Operators of a tape shear use this to set how hard its two knives press together, with bare fingers and no tool. It screws into an aluminium frame with an M12 x 1 thread 8.3 mm deep, and pushes a coil spring toward the knife shaft. Measured from the frame's face, the spring's inner end sits on a button 5 mm inside, 8.3 mm in diameter, which must be guided from 6.5 mm inside outward. The spring is 8 mm outside, gives 5.9 N/mm, and is set at 12.5 mm long for 38 N. The setting must hold under vibration, with room to add about 15 N as knives dull. Yearly need: 300.

The spring is longer than the frame is deep, so the knob has to house it. An 8.5 mm bore runs 14 mm into the 16 mm long knob and leaves a 2 mm floor. At the set length the neck stands 6.5 mm in the frame and the bore's mouth guides the button.

One turn moves the knob 1 mm and changes the force by 5.9 N, fine enough to feel for a clean cut. It can go in another 2.5 turns, which adds about 15 N. The spring also loads the thread, and its friction keeps the setting.

Brass C360 turns cleanly and runs well in the aluminium thread. Turning, threading, boring and knurling all come from one bar. The head is 16 mm across and 6 mm wide, with a diamond knurl for dry fingers. A relief groove behind the head lets the threading tool run out and leaves about 1 mm of wall over the bore.

CAD program (CadQuery, mm):

```python
"""Knob. Head from z = 0, threaded neck above it, bored for the spring.
z points into the frame, whose face lies at z = 9.5 when the spring is at its set length."""

import cadquery as cq

LEAD_IN = 0.3  # chamfer at the bore's mouth
KNOB_D = 16
KNOB_W = 6
KNOB_L = 16
KNOB_CHAMFER = 0.5
KNURL_TEETH, KNURL_ANGLE, KNURL_DEPTH = 36, 30, 0.35  # pitch 1.2
KNOB_THREAD = 12
KNOB_RELIEF_D, KNOB_RELIEF_W = 10.6, 2
KNOB_BORE, KNOB_FLOOR = 8.5, 2


def ring(outer, inner, length):
    return cq.Workplane("XY").circle(outer / 2).circle(inner / 2).extrude(length)


groove = (
    cq.Workplane("XY")
    .polyline([(-KNURL_DEPTH, 0), (KNURL_DEPTH, -2 * KNURL_DEPTH), (KNURL_DEPTH, 2 * KNURL_DEPTH)])
    .close()
    .extrude(KNOB_W, both=True)
    .val()
)

knob = cq.Workplane("XY").circle(KNOB_D / 2).extrude(KNOB_W).edges("%CIRCLE").chamfer(KNOB_CHAMFER)
for hand in (1, -1):  # diamond knurl
    tilt = cq.Location((KNOB_D / 2, 0, KNOB_W / 2), (1, 0, 0), hand * KNURL_ANGLE)
    angles = [(hand * 90 + i * 360) / KNURL_TEETH for i in range(KNURL_TEETH)]
    grooves = [groove.moved(cq.Location((0, 0, 0), (0, 0, 1), angle) * tilt) for angle in angles]
    knob = cq.Workplane(obj=knob.val().cut(*grooves)).clean()

neck = (
    cq.Workplane("XY")
    .circle(KNOB_THREAD / 2)
    .extrude(KNOB_L)
    .faces(">Z")
    .edges()
    .chamfer((KNOB_THREAD - KNOB_RELIEF_D) / 2)
)

# flat-bottomed bore, with a lead-in at its mouth
bore = (
    cq.Workplane("XY", origin=(0, 0, KNOB_FLOOR))
    .circle(KNOB_BORE / 2)
    .extrude(KNOB_L - KNOB_FLOOR)
    .union(
        cq.Workplane("XZ")
        .polyline([
            (0, KNOB_L),
            (KNOB_BORE / 2 + LEAD_IN, KNOB_L),
            (KNOB_BORE / 2, KNOB_L - LEAD_IN),
            (0, KNOB_L - LEAD_IN),
        ])
        .close()
        .revolve(360, (0, 0), (0, 1))
    )
)

result = (
    knob.union(neck)
    .cut(ring(KNOB_THREAD, KNOB_RELIEF_D, KNOB_RELIEF_W).translate((0, 0, KNOB_W)))
    .cut(bore)
)
```
